Ten of these form the comb on which a gripper lifts cartons off a roller conveyor. Dimensions start from the finger's seat, at the top of the bar that holds it.

- Seat: a reamed 12 mm hole through a bar 25 mm thick. A 5 mm spring pin crosses it 8 mm below the top, in the direction in which the finger reaches.
- The carton's underside is 79 mm below the bar's top. It begins 32 mm from the seat's axis, and its middle is at 184.5 mm.
- The finger must pass the middle by at least 35 mm, or the carton tips.
- It dips between rollers with 26 mm of space between them.
- Only six fingers lie under a carton, unevenly loaded. The worst carries 280 N at 190 mm, and 350 N in motion.
- 3,000 a year.

Each finger is a hook that must be thin, strong and cheap to repeat, so I bend it from round rod. At 12 mm it has 7 mm to the roller on each side, and the rod itself fits the seat, 0.04 mm under size.

The leg drops 85 mm to the rod's axis, which puts its top at the carton's underside. The foot reaches 229 mm, 44.5 mm past the carton's middle. The bend's radius is 32 mm, so the straight part starts just where the carton does.

At 280 N × 190 mm, a section of 168 mm³ sees 317 MPa, and about 400 MPa in motion. The inside of the bend sees a sixth more, about 460 MPa. Mild steel would stay bent, so I use 42CrMo4, bent soft, then hardened, tempered and plated.

The pin's hole is 8 mm from the end, inside the bar, where up to a third of the bending is left (8 of 25 mm). It runs the way the finger bends, so it leaves a section of only 65 mm³. That sees about 330 MPa in motion, and up to twice as much at the hole's edges, still below the 900 MPa at which hardened and tempered 42CrMo4 yields. Both ends are chamfered, for the seat and for the cartons.

The part in build123d (millimetres):

```python
"""Finger."""

import math
from collections import namedtuple
from functools import cache
from build123d import *

LEAD_IN = 1
FIT = 0.02
PITCH = {3: 0.5, 4: 0.7, 5: 0.8, 6: 1, 8: 1.25, 10: 1.5, 12: 1.75, 16: 2, 20: 2.5, 24: 3}
TAP_DRILL = {3: 2.5, 4: 3.3, 5: 4.2, 6: 5, 8: 6.8, 10: 8.5, 12: 10.2, 16: 14, 20: 17.5, 24: 21}
DRILL_POINT = 140
FINGER_D = 12
FINGER_DROP = 85
FINGER_REACH = 229
FINGER_BEND = 32
FINGER_PIN = (5, 50)
FINGER_PIN_AT = 8


def outline(corners, plane=Plane.XY):
    """A sketch through corners (x, y) or (x, y, radius)."""
    with BuildSketch(plane) as sketch:
        with BuildLine():
            Polyline(*[c[:2] for c in corners], close=True)
        make_face()
        for x, y, *radius in corners:
            if radius:
                fillet(sketch.vertices().sort_by_distance((x, y, 0))[0], radius[0])
    return sketch.sketch


def profile(corners):
    """The half section (radius, z) of a round piece."""
    return outline(corners, Plane.XZ)


def turned(corners):
    with BuildPart() as piece:
        revolve(profile(corners), Axis.Z)
    return piece.part


def flank(y, way, at=(0, 0)):
    """A plane across y that looks along +y (1) or -y (-1); at is (x, z)."""
    return Plane((at[0], y, at[1]), x_dir=(1, 0, 0), z_dir=(0, way, 0))


Seat = namedtuple("Seat", "plane d depth cored")  # a bore with a lead-in
Bore = namedtuple("Bore", "plane d depth cored")  # one without
Mouth = namedtuple("Mouth", "plane d")  # the lead-in at the far end of one
Holes = namedtuple("Holes", "plane spots d depth kind fine", defaults=(None,))  # kind: through, blind, flat, reamed, tapped or tapped through; fine: a fine pitch
FACING_HEIGHT = 6


def tap_sizes(holes):
    """The tap drill and the pitch."""
    return (holes.d - holes.fine, holes.fine) if holes.fine else (TAP_DRILL[holes.d], PITCH[holes.d])


def hole_profile(holes):
    r, depth, point = holes.d / 2, holes.depth, 1 / math.tan(math.radians(DRILL_POINT / 2))
    if holes.kind == "tapped":
        drill, pitch = tap_sizes(holes)
        core, floor = drill / 2, depth + 3 * pitch
        return [(0, 1), (r, 1), (r, -depth), (core, -depth), (core, -floor), (0, -floor - core * point)]
    return [(0, 1), (r, 1), (r, -depth), (0, -depth - 0.6 * r * (holes.kind == "blind"))]


def machine(cuts):
    """Takes the features away from the piece that is being built."""
    for cut in cuts:
        if isinstance(cut, Seat):
            r = cut.d / 2
            tool = turned([(0, 0), (r + LEAD_IN, 0), (r, -LEAD_IN), (r, -cut.depth), (0, -cut.depth)])
        elif isinstance(cut, Bore):
            tool = cored((0, 0), cut.d, -cut.depth, 0)
        elif isinstance(cut, Mouth):
            tool = turned([(0, 0), (cut.d / 2 + LEAD_IN, 0), (cut.d / 2 - LEAD_IN, -2 * LEAD_IN), (0, -2 * LEAD_IN)])
        elif isinstance(cut, Holes):
            tool = turned(hole_profile(cut))
        elif isinstance(cut.d, tuple):
            tool = Pos(-cut.d[0] / 2, -cut.d[1] / 2) * Solid.make_box(*cut.d, FACING_HEIGHT)
        else:
            tool = Solid.make_cylinder(cut.d / 2, FACING_HEIGHT)
        add([cut.plane.location * Pos(spot) * tool for spot in getattr(cut, "spots", [(0, 0)])], mode=Mode.SUBTRACT)


def cored(at, d, z0, z1):
    return Pos(*at, z0) * Solid.make_cylinder(d / 2, z1 - z0)


FINGER_HOLE = Holes(flank(FINGER_D / 2, 1, (0, -FINGER_PIN_AT)), ((0, 0),), FINGER_PIN[0], FINGER_D + 1, "through")


@cache
def make_finger():
    with BuildPart() as finger:
        with BuildLine(Plane.YZ) as path:
            FilletPolyline((0, 0), (0, -FINGER_DROP), (-FINGER_REACH, -FINGER_DROP), radius=FINGER_BEND)
        with BuildSketch():
            Circle(FINGER_D / 2 - FIT)
        sweep(path=path.line)
        chamfer(finger.faces().filter_by(GeomType.PLANE).edges(), LEAD_IN)
        machine([FINGER_HOLE])
    return finger.part


result = make_finger()
```
